At the inlet of a sheet air duct, one long side wall has no support near its end and would flap. This part ties it to the roof and stiffens its free edge.

Datum: the inner corner where wall, roof and inlet edge meet (mm).
- Roof and wall are 0.75 polycarbonate sheet, square to each other, with an inside fold radius of 0.75.
- In plan the wall runs at 65° to the inlet edge.
- The wall stands 41.25 above the roof's inner face. Its inlet end leans back 7 over that height. Cables pass 3 beyond its free edge, so nothing may stand past that edge.
- The wall's next support is 139 along it.
- A label's seat begins 35.7 along the inlet edge.
- Pressure pushes the unsupported stretch outward with 0.6 N.
- The air path should stay open.
- Air at 60 °C, UL 94 V-0.

20,000 are needed each year.

The wall needs a tie at its loose end and a stiffer edge, with little standing in the air. A die-cut strip of 0.75 mm V-0 polycarbonate gives both with two parallel hot folds to the same side. The plastic matches wall and roof, so it can be ultrasonically spot-welded to them.

The web lies flat on the wall for 73 mm, about half the unsupported stretch. Where it carries the lip, it ends level with the wall's free edge. Its inlet end follows the wall's lean. Two weld patches hold it.

The foot runs along the inlet edge, 33 mm long and 11 mm wide, with one patch. It stops just short of the label.

The lip along the free edge stands only 4.5 mm into the duct. It starts 19 mm back from the inlet, which leaves the foot open to the weld tip from above. Beyond the foot, the web's lower edge is raised 2 mm above the fold, with a rounded notch where the fold ends.

The part in CadQuery (millimetres):

```python
"""Inlet brace. Ties the long left wall to the roof at the inlet; the lip stiffens the wall's free edge.

x runs along the wall, z from the roof's inner face to the wall's free edge.
The origin is on the inlet edge, 1.5 from the wall's inner face; the brief's datum is at (-0.7, 1.5, 0).
"""

from math import cos, radians, sin
import cadquery as cq

T = 0.75  # thickness
BEND = T + T  # a wall's flat begins this high, and its outer face lies this far out
CORNER = 1.5
RELIEF = 2  # a fold that ends inside a blank ends at a rounded notch that reaches so far
LEFT_SLANT = 25
LEFT_LOW = 42
RAKE = 7  # the walls' inlet ends lean back by so much
BRACE_LENGTH = 73
LIP_START, LIP_WIDTH = 19, 3  # the lip leaves the foot open to the weld tip
BRACE_FOOT_LENGTH, BRACE_FOOT_WIDTH, BRACE_FOOT_WELD = 33, 11, 18.5
BRACE_WELDS, BRACE_WELD_HEIGHT = (29, 57), 26
DENT_COUNT, DENT_D = (8, 3), 1.6
LONG_TIP = (3.5, 3)
DENT_DEPTH, DENT_TAPER = 0.25, 45
LEFT_SIN, LEFT_COS = sin(radians(LEFT_SLANT)), cos(radians(LEFT_SLANT))
BRACE_HEIGHT, BRACE_ROOT = LEFT_LOW - T, BRACE_FOOT_WIDTH / LEFT_COS
LIP_ROOT = BRACE_HEIGHT - BEND
WALL = cq.Plane.XZ(origin=(0, BEND, 0))  # a wall's outer face in its frame
TOE_X, TOE_Y = BRACE_FOOT_LENGTH * LEFT_SIN, -BRACE_FOOT_LENGTH * LEFT_COS  # the brace's foot runs along the inlet edge
BRACE_FOOT = [(0, 0), (TOE_X, TOE_Y, CORNER),
              (TOE_X + BRACE_FOOT_WIDTH * LEFT_COS, TOE_Y + BRACE_FOOT_WIDTH * LEFT_SIN, CORNER), (BRACE_ROOT, 0)]
BRACE_BOTTOM = [(BRACE_ROOT, BEND), (BRACE_ROOT, BEND + RELIEF, CORNER), (BRACE_LENGTH, BEND + RELIEF, CORNER)]
BRACE_TOP = [(LIP_START, LIP_ROOT), (LIP_START, LIP_ROOT - RELIEF, CORNER), (RAKE, LIP_ROOT - RELIEF, CORNER), (0, BEND)]
BRACE_LIP = [(BRACE_LENGTH, 0), (BRACE_LENGTH, -LIP_WIDTH, CORNER), (LIP_START, -LIP_WIDTH, CORNER), (LIP_START, 0)]


def panel(outline, plane):
    """A flat stretch of sheet that lies on the plane."""
    points = [point[:2] for point in outline]
    face = cq.Sketch().polygon([*points, points[0]])
    for x, y, radius in (point for point in outline if len(point) == 3):
        face = face.reset().vertices(cq.selectors.NearestToPointSelector((x, y, 0))).fillet(radius)
    return cq.Workplane(plane).placeSketch(face.reset()).extrude(T)


def fold(start, end):
    """A square fold along x, from a flat on z = 0 up into a wall."""
    return (
        cq.Workplane("XZ")
        .moveTo((start + end) / 2, T / 2)
        .rect(end - start, T)
        .revolve(90, (0, BEND, 0), (1, BEND, 0))
    )


def dents(plane, centre):
    """What the weld tip presses into the face on the plane, a patch at the centre."""
    return (
        cq.Workplane(plane)
        .center(*centre)
        .rarray(*LONG_TIP, *DENT_COUNT)
        .circle(DENT_D / 2)
        .extrude(-DENT_DEPTH, taper=DENT_TAPER)
    )


welded = True

brace = (
    panel(BRACE_FOOT, cq.Plane.XY())
    .union(fold(0, BRACE_ROOT))
    .union(panel([*BRACE_BOTTOM, (BRACE_LENGTH, LIP_ROOT), *BRACE_TOP], WALL))
    .union(fold(LIP_START, BRACE_LENGTH).mirror("XY", (0, 0, BRACE_HEIGHT / 2)))
    .union(panel(BRACE_LIP, cq.Plane.XY(origin=(0, 0, BRACE_HEIGHT - T))))
)
if welded:
    foot = cq.Plane(origin=(0, 0, T), xDir=(LEFT_SIN, -LEFT_COS, 0), normal=(0, 0, 1))
    brace = brace.cut(dents(foot, (BRACE_FOOT_WELD, BRACE_FOOT_WIDTH / 2)))
    for weld in BRACE_WELDS:
        brace = brace.cut(dents(cq.Plane.XZ(origin=(0, BEND - T, 0)), (weld, BRACE_WELD_HEIGHT)))

result = brace
```
